- Large gear in the base joint of a welding robot. It drives the hollow input of a 50:1 reducer.
- Datum: the input's flat hub face, Ø200, z = 0. A Ø150 spigot stands 20 mm above it, with eight M8 threads on Ø176 around it.
- Mating pinion: 22 teeth, module 3, 25° pressure angle, from z = −1 to 29. The pair must reduce 4:1.
- The pinion brings 90 Nm at most, in both directions, and turns at up to 3,350 rpm.
- Play in this mesh is divided by 50 before it reaches the arm.
- A casting roofs the space at z = 33; its wall is Ø282.
- Runs in oil. 400 a year.

A 4:1 ratio with 22 teeth asks for 88, so the wheel is 270 mm over its tips. The peak tooth force is 90 / 0.033 = 2.7 kN.

I turn it from a ring of 16MnCr5, hob it and case-harden it. The teeth stay unground: 0.12 mm of backlash leaves room for distortion in the quench, and the reducer makes it negligible at the arm. Only the Ø150 bore is ground afterwards, because it centres the wheel on the spigot.

The teeth are 28 mm wide, so the pinion overlaps them by 1 mm on each side. The web is 18 mm thick. A Ø220 recess above it sinks the M8 heads, which are 8 mm high, 2 mm below the top face, well clear of the roof. About 18 mm of rim remains under the tooth roots.

CAD program (build123d, mm):

```python
"""Centre wheel."""

import math
from dataclasses import dataclass
from build123d import *

UP = (0, 0, 1)
LEAD_IN = 0.5
PITCH = {3: 0.5, 4: 0.7, 5: 0.8, 6: 1, 8: 1.25, 10: 1.5, 12: 1.75, 16: 2, 20: 2.5, 24: 3}
TAP_DRILL = {3: 2.5, 4: 3.3, 5: 4.2, 6: 5, 8: 6.8, 10: 8.5, 12: 10.2, 16: 14, 20: 17.5, 24: 21}
CLEAR = {3: 3.4, 4: 4.5, 5: 5.5, 6: 6.6, 8: 9, 10: 11, 12: 13.5, 16: 17.5, 20: 22}


def polar(r, angle, centre=(0, 0)):
    return (centre[0] + r * math.cos(math.radians(angle)), centre[1] + r * math.sin(math.radians(angle)))


def ring(circle, count, start=0):
    return [polar(circle / 2, start + 360 * k / count) for k in range(count)]


class Hull:
    """An outline like a belt laid anticlockwise round circles (x, y, r); a negative r is a hollow."""

    def __init__(self, *points):
        self.points = points

    def circles(self, inset):
        return [(x, y, r - inset) for x, y, r in self.points]

    def arcs(self, inset=0):
        """Start, middle, end, radius and sweep of each arc; straight lines join them."""
        circles, arcs = self.circles(inset), []
        normals = [math.degrees(math.atan2(b[1] - a[1], b[0] - a[0]) - math.acos((a[2] - b[2]) / math.dist(a[:2], b[:2])))
                   for a, b in zip(circles, circles[1:] + circles[:1])]
        for k, (x, y, r) in enumerate(circles):
            sweep = (normals[k] - normals[k - 1]) % 360 - 360 * (r < 0)
            arcs.append((*(polar(r, normals[k - 1] + sweep * f, (x, y)) for f in (0, 0.5, 1)), r, sweep))
        return arcs

    def face(self, inset=0):
        arcs, edges = self.arcs(inset), []
        for (start, middle, end, r, _), following in zip(arcs, arcs[1:] + arcs[:1]):
            edges += [Edge.make_three_point_arc(start, middle, end)] if r else []
            edges.append(Edge.make_line(end, following[0]))
        return Face(Wire(edges))

    def grown(self, by):
        return Hull(*self.circles(-by))

    def flipped(self):
        """As seen from the other side."""
        return type(self)(*[(x, -y, r) for x, y, r in self.points[::-1]])

    def spots(self, inset, count):
        """Evenly spaced places along the rim, from the middle of the first arc."""
        rim = self.face(inset).outer_wire()
        first = rim.param_at_point(self.arcs(inset)[0][1])
        return [(round(p.X, 1), round(p.Y, 1)) for p in (rim.position_at((first + k / count) % 1) for k in range(count))]


class Rounded(Hull):
    """An outline through corners (x, y, r), anticlockwise, each rounded by its r."""

    def circles(self, inset):
        corners, circles = [Vector(p[:2]) for p in self.points], []
        for k, (_, _, r) in enumerate(self.points):
            a, b = (corners[k] - corners[k - 1]).normalized(), (corners[(k + 1) % len(corners)] - corners[k]).normalized()
            r = r and (max(r - inset, 1) if a.cross(b).Z > 0 else min(-r - inset, -1))
            centre = corners[k] + Vector(-a.Y - b.Y, a.X + b.X) * ((inset + r) / (1 + a.dot(b)))
            circles.append((centre.X, centre.Y, r))
        return circles


def half_section(points, on=Plane.XY):
    """Corners (radius, height, rounding), anticlockwise, to revolve about the normal of a plane."""
    return on.location * (Plane.XZ * Rounded(*[(*p, 0)[:3] for p in points]).face())


def spun(points, on=Plane.XY):
    return Solid.revolve(half_section(points, on), 360, Axis(on.origin, on.z_dir))


@dataclass
class Turned:
    """A round piece along z from start: steps (diameter, up to z) outside and inside, with a lead-in on every outer corner."""

    start: float
    outside: list
    inside: list = ()
    lead: float = LEAD_IN

    def line(self, steps, sign):
        points, low = [], self.start
        for k, (d, high) in enumerate(steps):
            for z, way, other in ((low, 1, k - 1), (high, -1, k + 1)):
                rise = sign * (d - steps[other][0]) / 2 if 0 <= other < len(steps) else d
                lead = self.lead if rise > self.lead + 0.45 else rise
                corner = [(d / 2 - sign * lead, z), (d / 2, z + way * lead)] if d and rise > 0 else [(d / 2, z)]
                points += corner[::way]
            low = high
        return [p for k, p in enumerate(points) if not k or math.dist(p, points[k - 1]) > 1e-6]

    def section(self):
        return half_section(self.line(self.outside, 1) + self.line(self.inside or [(0, self.outside[-1][1])], -1)[::-1])


@dataclass
class Teeth:
    """Involute spur teeth between two heights; one tooth points along x."""

    module: float
    count: int
    low: float
    high: float
    pressure: float = 25

    @property
    def backlash(self):
        return 0.02 * self.module  # off each gear of a pair

    @property
    def tip(self):
        return self.module * (self.count + 2)

    def centres(self, mate):
        return self.module * (self.count + mate.count) / 2

    def phase(self, mate, mate_phase, bearing):
        """The turn at which these teeth mesh with a mate, seen from which they lie at that bearing."""
        return bearing + 180 + (180 + (bearing - mate_phase) * mate.count) / self.count

    def gaps(self):
        pitch, pressure = self.module * self.count / 2, math.radians(self.pressure)
        base, root, tip = pitch * math.cos(pressure), pitch - 1.25 * self.module, self.tip / 2 + 0.1
        foot = max(base, root + 0.55 * self.module) if base > root else root
        involute = lambda a: math.tan(a) - a
        half = lambda r: math.degrees((math.pi * self.module / 2 - self.backlash) / (2 * pitch) + involute(pressure) - involute(math.acos(base / max(r, base))))
        radii, edges = [foot + (tip - foot) * f for f in (0, 0.12, 0.35, 0.65, 1)], []
        blend = math.degrees(0.6 * (foot - root) / root)  # the hob rounds a pinion's roots
        rounding = [(root, half(foot) + blend), (root + (foot - root) / 3, half(foot) + blend / 4), (foot, half(foot))]
        for k in range(self.count):
            a, b = 360 * k / self.count, 360 * (k + 1) / self.count
            for side in (-1, 1):
                edges.append(Edge.make_spline([Vector(polar(r, a + side * half(r))) for r in radii]))
                edges += [Edge.make_three_point_arc(*(polar(r, a + side * turn) for r, turn in rounding))] if blend else []
            edges += [Edge.make_line(polar(tip, a - half(tip)), polar(tip, a + half(tip))), Edge.make_line(polar(root, a + half(foot) + blend), polar(root, b - half(foot) - blend))]
        return Pos(0, 0, self.low) * Face(Wire.make_circle(tip + 2), [Wire(edges)])


@dataclass
class Holes:
    """Holes at spots of a plane: "drill", "ream", "flat" (a spot face or counterbore) or "tap" (d is the thread's)."""

    on: Plane
    spots: list
    d: float
    depth: float
    kind: str = "drill"
    above: float = 0
    pitch: float = 0
    angle: float = 140

    @property
    def drill(self):
        return self.d - 0.2 if self.kind == "ream" else self.d if self.kind != "tap" else self.d - self.pitch if self.pitch else TAP_DRILL[self.d]

    @property
    def drilled(self):
        return self.depth + (3 * (self.pitch or PITCH[self.d]) if self.kind == "tap" else 1 if self.kind == "ream" else 0)

    @property
    def point(self):
        return 0 if self.kind == "flat" else self.drill / 2 / math.tan(math.radians(self.angle / 2))

    def cutters(self):
        r, core = self.d / 2, self.drill / 2
        step = [(core, -self.drilled), (core, -self.depth) if self.kind == "tap" else (r, -self.drilled)] if core < r else []
        hole = spun([(0, -self.drilled - self.point), *step, *[(r, -self.depth)] * (self.kind != "ream"), (r, self.above), (0, self.above)])
        return [place * hole for place in self.places()]

    def places(self, z=0):
        return [self.on.location * Pos(x, y, z) for x, y in self.spots]


def passing(on, spots, size, depth, above=0):
    return Holes(on, spots, CLEAR[size], depth + 1, above=above)


def cutters(features):
    return [solid for feature in features for solid in feature.cutters()]


HOLLOW_PILOT = 150
HOLLOW_BOLTS = ring(176, 8)
CENTRE_TEETH = Teeth(3, 88, 0, 28)
CENTRE_WHEEL = Turned(0, [(CENTRE_TEETH.tip, CENTRE_TEETH.high)], [(HOLLOW_PILOT, 18), (220, CENTRE_TEETH.high)])
CENTRE_WHEEL_HOLES = passing(Plane.XY.offset(18), HOLLOW_BOLTS, 8, 18)
shape = CENTRE_WHEEL
features = [CENTRE_WHEEL_HOLES]
teeth = CENTRE_TEETH

with BuildPart() as piece:
    revolve(shape.section(), Axis.Z)
    if features:
        add(cutters(features), mode=Mode.SUBTRACT)
    if teeth:
        extrude(teeth.gaps(), teeth.high - teeth.low, UP, mode=Mode.SUBTRACT)

result = piece.part
```
